The wheeled base of a gait trainer has a cross member that meets a side rail at a right angle on each side. Both are mild steel tubes, 70 mm high with 2 mm walls. This piece braces the inside of that corner. Above and below it lie two flat plates, 3 mm thick with 52 mm between them, which will be cut to follow its shape and welded to both tubes.

A patient hanging ahead of the frame twists the cross member about its length, and each corner passes about 390 N m of that into its rail. Heels swing close by, so stay within 120 mm of the corner along either tube. The base lives indoors and is mopped around. We need 120 a year.

Two flat plates on their own would fold under the twist. A strip between them closes the corner into a box, which is what resists 390 N m.

I make it from S235, which welds readily to the tubes, and 2 mm thick to match their walls. It is a plain laser-cut strip, 52 mm wide to fill the gap and about 169 mm long, rolled to one bend of 90 mm radius on its centre line. A flat diagonal would meet each tube at an angle and end in a sharp change of stiffness. The curve runs out tangent instead, so 14 mm at each end lies flat on the tube and gives the weld a proper landing.

The ends reach 105 mm from the corner, inside the 120 mm allowed. There are no holes. Powder coating comes after welding.

The model, in FreeCAD:

```python
"""Gusset web."""

import math
import FreeCAD as App
import Part
from FreeCAD import Vector

GUSSET_R, GUSSET_T, GUSSET_H = 90, 3, 58

# bent strip: its centre line in XY, its width along z
radius, t, width = GUSSET_R, 2, GUSSET_H - 2 * GUSSET_T
end = -GUSSET_R - 15
centre = -t / 2 - radius
z = -width / 2


def bend(r):
    """The quarter bend at radius r, from the leg along x to the leg along y."""
    mid = centre + r * math.sqrt(0.5)
    return Part.Arc(
        Vector(centre, centre + r, z),
        Vector(mid, mid, z),
        Vector(centre + r, centre, z),
    ).toShape()


outer = [Vector(end, 0, z), Vector(centre, 0, z), Vector(0, centre, z), Vector(0, end, z)]
inner = [Vector(end, -t, z), Vector(centre, -t, z), Vector(-t, centre, z), Vector(-t, end, z)]

section = Part.Wire([
    Part.makeLine(outer[0], outer[1]),
    bend(radius + t / 2),
    Part.makeLine(outer[2], outer[3]),
    Part.makeLine(outer[3], inner[3]),
    Part.makeLine(inner[3], inner[2]),
    bend(radius - t / 2),
    Part.makeLine(inner[1], inner[0]),
    Part.makeLine(inner[0], outer[0]),
])

result = Part.Face(section).extrude(Vector(0, 0, width))
Part.show(result)
```
